This part bolts a servo motor to its machine, closes the housing's front and carries the front bearing and shaft seal. Measure back from the mounting face, and right and up from the shaft's axis, seen from the machine. The machine takes a 116 mm square flange, a 95 j6 spigot 3 mm high and four M8 bolts on a 130 mm circle. The seal (52 mm across, 7 wide) starts at 2 mm; the bearing (62 across, 16 wide) starts at 13 mm and is clamped by a plate with four M4 screws at ±25.5, ±25.5. The housing seats at 10 mm. Its four faces are crowned, 57.8 mm from the axis at the middle and 53.7 mm at their edges, 37 mm to each side, with coves of 10 mm radius between them that clear the M8 bolts. It has a 99.2 mm bore, a 96 × 2 O-ring, four M4 tie bolts at ±49.5, ±31.5 that enter up to 6.85 mm, and a 3 mm dowel at 31.5, −49.5 that stands 3 mm out. The bearing brings 832 N radially and up to 210 N axially, and the motor's 24 Nm passes through. Coolant must stay out. We need 12,000 a year.

A380, die cast, suits 12,000 a year and a shape full of pockets. Only the joint faces and fits are cut: the part is turned from both sides, then drilled and tapped.

The bearing seat ends 15.8 mm from its shoulder, so the 16 mm ring stands 0.2 mm proud and the plate clamps the ring before it meets the boss. Lobes on the boss carry the four M4 threads, which stay 3 mm from the bearing seat. The register is 99.16 mm across and 7 mm long, with the O-ring groove in it.

A solid plate and hub would be thick, slow-cooling lumps. A front recess leaves a web of about 4 mm, stiffened by eight 3 mm ribs in front and eight gussets behind, and a groove under the housing's end leaves 3 mm of plate. The tie-bolt threads are blind, drilled 9 mm into the 10 mm plate, so the mounting face stays closed.

CAD program (FreeCAD, mm):

```python
"""Front flange. Z = 0 is the mounting face and +Z points to the machine, so what the brief measures back is negative here."""

import math
import FreeCAD as App
import Part
from FreeCAD import Vector

STOCK = 0.5  # left on the castings' machined faces
DRAFT = 1.2
LEAD_IN = 0.5
CORE_DRILL = {3: 2.5, 4: 3.3, 5: 4.2, 8: 6.8}
FLANGE = 116
FLANGE_T = 10
FLANGE_CORNER = 6
FLANGE_CHAMFER = 0.7
BOLT_CIRCLE = 130
BOLT_HOLE = 9
BOLT_SEAT = (17.4, 2)  # behind each hole, for a washer; it also thins the corner for the die
SPIGOT_D = 95
SPIGOT_H = 3
RECESS_D = 86
RECESS_FLOOR_Z = -9
HUB_D = 60
HUB_FACE_Z = -2
RIBS = 8
RIB_W = 3
RIB_TOP_Z = -4
SEAL_D = 52  # radial shaft seal 30 x 52 x 7
SEAL_W = 7
SEAL_STOP_D = 48
FRONT_BEARING = (30, 62, 16)  # 6206, the fixed bearing
FRONT_BEARING_Z = -13
FRONT_BEARING_END_Z = FRONT_BEARING_Z - FRONT_BEARING[2]
BOSS_D = 72  # round the front bearing
BEARING_PROUD = 0.2  # of the boss, and 0.08 with the narrowest ring: the retainer always clamps it
BOSS_END_Z = FRONT_BEARING_END_Z + BEARING_PROUD
RETAINER_SCREWS = [(BOSS_D / 2 * x / math.sqrt(2), BOSS_D / 2 * y / math.sqrt(2)) for x in (-1, 1) for y in (-1, 1)]
RETAINER_LOBE_R = 4.2  # round each of its screws
RETAINER_TAP = (11, 9.2)
CROWN = 57.8  # from the axis to the middle of a face
FACE_EDGE = (37, 53.7)  # where a crowned face ends
COVE_R = 10
FRONT_BORE = 99.2  # the housing's bore, which takes the register
DOWEL_AT = (31.5, -49.5)
DOWEL_HOLE = (3.1, 3.6)  # in the castings: across, deep
REGISTER_L = 7
REGISTER_PLAY = 0.04
REGISTER_BORE = 91.5
REGISTER_GROOVE = (1.55, 2.2, 2.65)  # for an O-ring 96 x 2: depth under the bore, distance from the shoulder, width
TIE_BOLTS = [(x, y) for x in (-49.5, 49.5) for y in (-31.5, 31.5)]
JOINT_LAND = 1.6  # what the castings' grooves leave under the housing's edge
TIE_TAP = (9, 7.9)  # depth drilled, and reached by a bottoming tap: a bolt's chamfered tip runs free to 7.25

ORIGIN = Vector(0, 0, 0)
AXIS = Vector(0, 0, 1)


def polar(r, degrees):
    return r * math.cos(math.radians(degrees)), r * math.sin(math.radians(degrees))


def outline(points, z=0):
    """A closed outline, level at z; a third number rounds that corner."""
    corners = [Vector(p[0], p[1], z) for p in points]
    joints = []
    for i, (point, corner) in enumerate(zip(points, corners)):
        if len(point) == 2:
            joints.append([corner])
            continue
        radius = point[2]
        a = (corners[i - 1] - corner).normalize()
        b = (corners[(i + 1) % len(corners)] - corner).normalize()
        half = a.getAngle(b) / 2
        reach = radius / math.tan(half)
        middle = corner + (a + b).normalize() * (radius / math.sin(half) - radius)
        joints.append([corner + a * reach, middle, corner + b * reach])
    edges = []
    for joint, following in zip(joints, joints[1:] + joints[:1]):
        if len(joint) == 3:
            edges.append(Part.Arc(*joint).toShape())
        edges.append(Part.LineSegment(joint[-1], following[0]).toShape())
    return Part.Wire(edges)


def turned(points):
    """A solid of revolution from its outline in (radius, z)."""
    face = Part.Face(outline(points))
    face.rotate(ORIGIN, Vector(1, 0, 0), 90)
    return face.revolve(ORIGIN, AXIS, 360)


def rounded_square(x, y, side, radius, z):
    h = side / 2
    return outline([(x - h, y - h, radius), (x + h, y - h, radius), (x + h, y + h, radius), (x - h, y + h, radius)], z)


def tapped_hole(x, y, z, size, drilled, tapped):
    """A blind thread from z up, at its major diameter, with the core drill's depth beyond it."""
    start = Vector(x, y, z - 1)
    thread = Part.makeCylinder(size / 2, tapped + 1, start)
    return thread.fuse(Part.makeCylinder(CORE_DRILL[size] / 2, drilled + 1, start))


def body_outline(inset, z):
    """The housing's outside, less inset: four crowned faces, with coves between them that clear the mounting bolts."""
    near, far = FACE_EDGE
    rise = CROWN - far
    crown_r = (near ** 2 + rise ** 2) / (2 * rise)
    side = near - inset
    end = CROWN - crown_r + math.sqrt((crown_r - inset) ** 2 - side ** 2)
    cove = near + COVE_R
    cove_mid = cove - (COVE_R + inset) / math.sqrt(2)
    edges = []
    for quarter in range(0, 360, 90):
        turn = App.Rotation(AXIS, quarter)
        a, b, c, d, e, f, g = [turn.multVec(Vector(x, y, z)) for x, y in (
            (end, -side), (CROWN - inset, 0), (end, side), (cove, side), (cove_mid, cove_mid), (side, cove), (side, end))]
        edges += [Part.Arc(a, b, c).toShape(), Part.LineSegment(c, d).toShape(),
                  Part.Arc(d, e, f).toShape(), Part.LineSegment(f, g).toShape()]
    return Part.Wire(edges)


def register_cut(bore, shoulder, way):
    """What the lathe takes from a joint face and its register, which stands toward way."""
    r, (depth, start, width), inner = (bore - REGISTER_PLAY) / 2, REGISTER_GROOVE, REGISTER_BORE / 2 - 1
    path = [(90, 0), (r, 0), (r, start), (bore / 2 - depth, start), (bore / 2 - depth, start + width), (r, start + width), (r, REGISTER_L - 0.8),
            (r - 0.5, REGISTER_L), (inner, REGISTER_L), (inner, REGISTER_L + 1), (90, REGISTER_L + 1)]
    return turned([(x, shoulder + way * z) for x, z in path])


def flange_casting():
    seal, stop, seat = SEAL_D / 2, SEAL_STOP_D / 2, FRONT_BEARING[1] / 2
    back = -FLANGE_T - STOCK
    register_end, seal_floor = back - REGISTER_L, HUB_FACE_Z - SEAL_W + STOCK

    # drafted plate with its chamfer
    slope = math.tan(math.radians(DRAFT))
    bevel = FLANGE_CHAMFER + STOCK
    bevel_z = STOCK - bevel * math.cos(math.radians(DRAFT))
    sections = [(back, 0), (bevel_z, (bevel_z - back) * slope), (STOCK, (STOCK - back) * slope + bevel)]
    casting = Part.makeLoft([rounded_square(0, 0, FLANGE - 2 * inset, FLANGE_CORNER - inset, z) for z, inset in sections], True, True)

    # spigot, register and bearing boss
    casting = casting.fuse(turned([
        (0, SPIGOT_H + STOCK), (SPIGOT_D / 2 + STOCK, SPIGOT_H + STOCK), (SPIGOT_D / 2 + 0.7, STOCK, 0.8), (53, STOCK), (53, -2), (FRONT_BORE / 2 + 0.9, -2),
        (FRONT_BORE / 2 + 0.4, register_end), (REGISTER_BORE / 2 + 0.4, register_end), (REGISTER_BORE / 2, FRONT_BEARING_Z, 1.5),
        (BOSS_D / 2 + 0.9, FRONT_BEARING_Z, 2), (BOSS_D / 2, BOSS_END_Z - STOCK), (0, BOSS_END_Z - STOCK)])).removeSplitter()

    # front recess round the hub, and the cored bores
    casting = casting.cut(turned([
        (0, 5), (RECESS_D / 2 + 0.15, 5), (RECESS_D / 2 - 0.9, RECESS_FLOOR_Z, 2), (HUB_D / 2 + 0.5, RECESS_FLOOR_Z, 1.5),
        (HUB_D / 2, HUB_FACE_Z, 0.5), (seal - 0.4, HUB_FACE_Z), (seal - 0.8, seal_floor, 0.6), (stop - 0.4, seal_floor),
        (stop - 0.6, FRONT_BEARING_Z - STOCK), (seat - 0.9, FRONT_BEARING_Z - STOCK, 0.8), (seat - 0.3, BOSS_END_Z - 1), (0, BOSS_END_Z - 1)]))

    # a groove under the housing's end keeps the plate's walls even
    depth = FLANGE_T - 2.5
    draw = depth * math.tan(math.radians(2))
    groove = Part.makeLoft([body_outline(JOINT_LAND, back), body_outline(JOINT_LAND + draw, back + depth)], True, True)
    groove = groove.cut(Part.makeCone(FRONT_BORE / 2 + 0.7, FRONT_BORE / 2 + 0.7 + draw, depth, Vector(0, 0, back)))
    for x, y in (*TIE_BOLTS, DOWEL_AT):
        x, y = x + math.copysign(2.5, x), y + math.copysign(2.5, y)
        groove = groove.cut(Part.makeLoft([rounded_square(x, y, 13, 4, back),
                                           rounded_square(x, y, 13 + 2 * draw, 4 + draw, back + depth)], True, True))
    casting = casting.cut(groove)

    for a in range(45, 360, 90):
        at = Vector(*polar(BOLT_CIRCLE / 2, a), back)
        casting = casting.cut(Part.makeCone(BOLT_HOLE / 2 - 0.05, BOLT_HOLE / 2 + 0.25, FLANGE_T + 2 * STOCK, at))
        casting = casting.cut(Part.makeCone(BOLT_SEAT[0] / 2 + 0.2, BOLT_SEAT[0] / 2, BOLT_SEAT[1] + STOCK, at))
    for x, y in TIE_BOLTS:
        casting = casting.cut(Part.makeCone(1.4, 1.1, 7.5, Vector(x, y, back)))  # leads for the drill
    casting = casting.cut(Part.makeCone(1.35, 1.25, DOWEL_HOLE[1], Vector(*DOWEL_AT, back)))
    for x, y in RETAINER_SCREWS:
        at = Vector(x, y, BOSS_END_Z - STOCK)
        casting = casting.fuse(Part.makeCone(RETAINER_LOBE_R, RETAINER_LOBE_R + 0.4, FRONT_BEARING_Z - BOSS_END_Z + 1, at))
        casting = casting.cut(Part.makeCone(1.45, 1.1, 8, at))

    half = RIB_W / 2
    rib = Part.Face(outline([(-half - 0.45, RECESS_FLOOR_Z - 0.5), (half + 0.45, RECESS_FLOOR_Z - 0.5), (half, RIB_TOP_Z, 0.8), (-half, RIB_TOP_Z, 0.8)]))
    rib.rotate(ORIGIN, Vector(1, 1, 1), 120)  # x to Y, y to Z
    rib.translate(Vector(HUB_D / 2 - 1, 0, 0))
    rib = rib.extrude(Vector((RECESS_D - HUB_D) / 2 + 2, 0, 0))
    gusset = Part.makeLoft([outline([(BOSS_D / 2 - 1, -w), (end, -w), (end, w), (BOSS_D / 2 - 1, w)], z)
                            for z, end, w in ((FRONT_BEARING_Z + 0.5, REGISTER_BORE / 2 - 2, half + 0.4), (BOSS_END_Z + 3, BOSS_D / 2 + 1, half - 0.2))],
                           True, True)
    stiffeners = []
    for k in range(RIBS):
        stiffeners.append(rib.rotated(ORIGIN, AXIS, k * 360 / RIBS))
        stiffeners.append(gusset.rotated(ORIGIN, AXIS, (k + 0.5) * 360 / RIBS))
    return casting.multiFuse(stiffeners).removeSplitter()


seal, seat, spigot = SEAL_D / 2, FRONT_BEARING[1] / 2, SPIGOT_D / 2
flange = flange_casting()
flange = flange.cut(turned([(90, 0), (spigot, 0), (spigot, SPIGOT_H - LEAD_IN), (spigot - LEAD_IN, SPIGOT_H), (40, SPIGOT_H), (40, 5), (90, 5)]))
flange = flange.cut(register_cut(FRONT_BORE, -FLANGE_T, -1))
flange = flange.cut(turned([
    (0, 0), (seal + 0.3, 0), (seal + 0.3, HUB_FACE_Z), (seal, HUB_FACE_Z - 0.7), (seal, HUB_FACE_Z - SEAL_W), (SEAL_STOP_D / 2, HUB_FACE_Z - SEAL_W),
    (SEAL_STOP_D / 2, FRONT_BEARING_Z + 1), (seat - 4, FRONT_BEARING_Z + 1), (seat - 4, FRONT_BEARING_Z), (seat, FRONT_BEARING_Z),
    (seat, BOSS_END_Z + LEAD_IN), (seat + LEAD_IN, BOSS_END_Z), (44, BOSS_END_Z), (44, BOSS_END_Z - 2), (0, BOSS_END_Z - 2)]))
for x, y in TIE_BOLTS:
    flange = flange.cut(tapped_hole(x, y, -FLANGE_T, 4, *TIE_TAP))
for x, y in RETAINER_SCREWS:
    flange = flange.cut(tapped_hole(x, y, BOSS_END_Z, 4, *RETAINER_TAP))
flange = flange.cut(Part.makeCylinder(DOWEL_HOLE[0] / 2, DOWEL_HOLE[1], Vector(*DOWEL_AT, -FLANGE_T)))

result = flange.removeSplitter()
Part.show(result)
```
